This part ties a tilting plate to the inner ring of a self-aligning bearing. Take the bearing's lower face as zero, heights upward. The inner ring has a 15 mm bore and is 11 mm wide. A loose spacer 1 mm thick, 19 mm outside and 15.1 mm inside, lies on it. The plate's underside follows at 12 mm, with a round recess 15 mm across and 1 mm deep around an M5 thread; the plate's top is at 19 mm. An M5 x 12 cap screw comes up from below and is tightened to 3 N m, about 3 kN. Ring, spacer and plate must be clamped solid. The table surface lies 1.5 mm below zero, inside a 30 mm opening, and everything on the ring tilts up to 1.2 degrees. Room air. We need 200 a year.

The clamp force has to run from a flange through ring and spacer into the plate. The barrel is 14.98 mm across, to slip into the bore, and 12.7 mm long: it centres 0.7 mm deep in the plate's recess and stays 0.3 mm off its floor, so it never takes the clamp force itself.

The flange can only be thin. At 1 mm it leaves 0.5 mm over the table, of which tilt uses 0.2. With 3 kN acting about 1 mm out from the barrel, its root sees roughly 380 N/mm². Ordinary 303 stainless would yield, so I use 17-4PH, aged to H1150.

The 9 mm counterbore ends 6.5 mm up. This hides the screw's head and puts its tip at 18.5 mm, just short of the plate's top. The part is turned, with barrel and flange face in one chucking so that they are square, and then passivated.

The model, in OpenSCAD:

```openscad
// Pivot sleeve.

$fn = 96;

CLEAR_5 = 5.5;  // clearance hole
BREAK = 0.3;
BEARING_BORE = 15;
SLEEVE_D = BEARING_BORE - 0.02;
SLEEVE_FLANGE_D = 19;
SLEEVE_FLANGE_T = 1;
SLEEVE_L = 12.7;
SLEEVE_CBORE = 9;
SLEEVE_SEAT = 6.5;
eps = 0.01;

module sleeve() {
    difference() {
        // flange below z = 0, sleeve above, with its top edge broken
        rotate_extrude()
            polygon([
                [0, -SLEEVE_FLANGE_T],
                [SLEEVE_FLANGE_D / 2, -SLEEVE_FLANGE_T],
                [SLEEVE_FLANGE_D / 2, 0],
                [SLEEVE_D / 2, 0],
                [SLEEVE_D / 2, SLEEVE_L - BREAK],
                [SLEEVE_D / 2 - BREAK, SLEEVE_L],
                [0, SLEEVE_L]
            ]);

        // through hole
        translate([0, 0, -SLEEVE_FLANGE_T - eps])
            cylinder(d = CLEAR_5, h = SLEEVE_FLANGE_T + SLEEVE_L + 2 * eps);

        // counterbore from the flange side up to the seat
        translate([0, 0, -SLEEVE_FLANGE_T - eps])
            cylinder(d = SLEEVE_CBORE, h = SLEEVE_FLANGE_T + SLEEVE_SEAT + eps);
    }
}

sleeve();
```
